- Two per robot, 800 a year: one closes the belt side of the upper arm, one the cable side.
- Datum: flat rim of the casting, with the elbow axis as origin and the motor axis 200 below it.
- Rim outline: radius 65 about the elbow axis and 52 about the motor axis, joined by tangents. Both sides are alike.
- M4 threads: three at 60.3 from the elbow axis, to left, right and top; three at 47.3 from the motor axis, to left, right and bottom.
- On the belt side, pulleys 61 across turn on both axes and reach 17.5 above the rim. The cables need less.
- A foam gasket, 1 thick, lies on the rim and works at 0.7.
- Oil mist and dust; removed to tension the belt.

Since both sides of the arm have the same rim, I make the cover symmetrical about its long axis and let the belt side set its depth. One mould then makes all 800 a year, in white ABS.

It is a tray 317 long and 22 deep with a 2.5 wall. With the gasket's 0.7 below it, the inside lies 20.2 above the rim and clears the pulleys by 2.7. The sides have draft and the outer edge a radius of 5.

Each M4 screw stands in a notch that opens to the outside, on a seat 15 above the cover's edge. The screw is therefore outside the seal, and its head stays below the cover's face. Under each seat a foot 6.5 across and 0.7 high bears on the metal. It limits the squeeze of the foam and takes the screw's force straight down.

The model, in FreeCAD:

```python
"""Arm cover. The elbow axis is at x = 0, y = 415 and the motor axis at y = 215; z = 0 is the cover's edge, 0.7 above the casting's rim."""

import math
import FreeCAD as App
import Part
from FreeCAD import Vector

ARM_LENGTH = 415
DRAFT = 0.02  # a little over one degree
CLEAR = {3: 3.4, 4: 4.5, 5: 5.5, 6: 6.6, 8: 9, 10: 11}
COVER_WALL = 2.5
GASKET_GAP = 0.7
FOOT_D = {3: 5.4, 4: 6.5}
J3_CENTRES = 200
FORK_LOW_R = 52
FORK_TOP_R = 65
ARM_COVER_H = 22
J3_MOTOR_Z = ARM_LENGTH - J3_CENTRES


def outline(circles, inset=0.0, height=0.0):
    """A wire of arcs on circles (x, y, r), taken counter-clockwise, and the tangents between them."""
    turns = []
    for (x0, y0, r0), (x1, y1, r1) in zip(circles, circles[1:] + circles[:1]):
        turns.append(math.atan2(y1 - y0, x1 - x0) - math.acos((r0 - r1) / math.hypot(x1 - x0, y1 - y0)))
    arcs = []
    for (x, y, r), start, end in zip(circles, turns[-1:] + turns, turns):
        middle = start + ((end - start) % math.tau) / 2
        radius = r - inset
        arcs.append([Vector(x + radius * math.cos(a), y + radius * math.sin(a), height) for a in (start, middle, end)])
    edges = []
    for arc, following in zip(arcs, arcs[1:] + arcs[:1]):
        edges += [Part.Arc(*arc).toShape(), Part.LineSegment(arc[2], following[0]).toShape()]
    return Part.Wire(edges)


def lofted(*levels):
    """A ruled solid through (height, circles, inset) levels."""
    return Part.makeLoft([outline(circles, inset, h) for h, circles, inset in levels], True, True)


def polar(r, angle, x=0, y=0):
    return x + r * math.cos(math.radians(angle)), y + r * math.sin(math.radians(angle))


FORK = [(0, J3_MOTOR_Z, FORK_LOW_R), (0, ARM_LENGTH, FORK_TOP_R)]
ARM_SCREWS = [(*polar(r - 4.7, angle, 0, z), angle) for z, r, angles in ((ARM_LENGTH, FORK_TOP_R, (0, 90, 180)), (J3_MOTOR_Z, FORK_LOW_R, (180, 270, 0))) for angle in angles]


def notch(x, y, angle, r):
    return [(x, y, r), (*polar(14, angle, x, y), r)]


def screwed_cover(body, screws):
    """Skin and room of a cover. body(inset) gives its outer shape less a wall; screws: x, y, way out, size, height of the seat."""
    pockets, feet, posts = [], [], []
    for x, y, angle, size, seat in screws:
        around = notch(x, y, angle, size + 0.4)
        pockets.append(lofted((seat, around, 0), (seat + 30, around, -0.6)))
        feet.append(Part.makeCone(FOOT_D[size] / 2 - 0.02, FOOT_D[size] / 2, GASKET_GAP, Vector(x, y, -GASKET_GAP)))
        around = notch(x, y, angle, size + 2.2)
        posts.append(lofted((-2, around, 0.2), (38, around, -0.6)))
    skin = body(0).cut(pockets).multiFuse(feet).removeSplitter()
    room = body(COVER_WALL).cut(posts)
    return skin, room


def cover_holes(screws):
    return [Part.makeCone(CLEAR[size] / 2 + 0.6 * DRAFT * seat, CLEAR[size] / 2, seat + GASKET_GAP, Vector(x, y, -GASKET_GAP)) for x, y, _, size, seat in screws]


def tray_body(circles, height, edge):
    def body(wall):
        low = -1 if wall else 0
        top = height - wall
        tray = lofted((low, circles, wall + low * DRAFT), (top, circles, wall + top * DRAFT))
        return tray.makeFillet(edge - wall, [e for e in tray.Edges if e.CenterOfMass.z > top - 0.01])
    return body


ARM_COVER_SCREWS = [(*s, 4, 15) for s in ARM_SCREWS]

skin, room = screwed_cover(tray_body(FORK, ARM_COVER_H, 5), ARM_COVER_SCREWS)

result = skin.cut(room).cut(cover_holes(ARM_COVER_SCREWS)).removeSplitter()
Part.show(result)
```
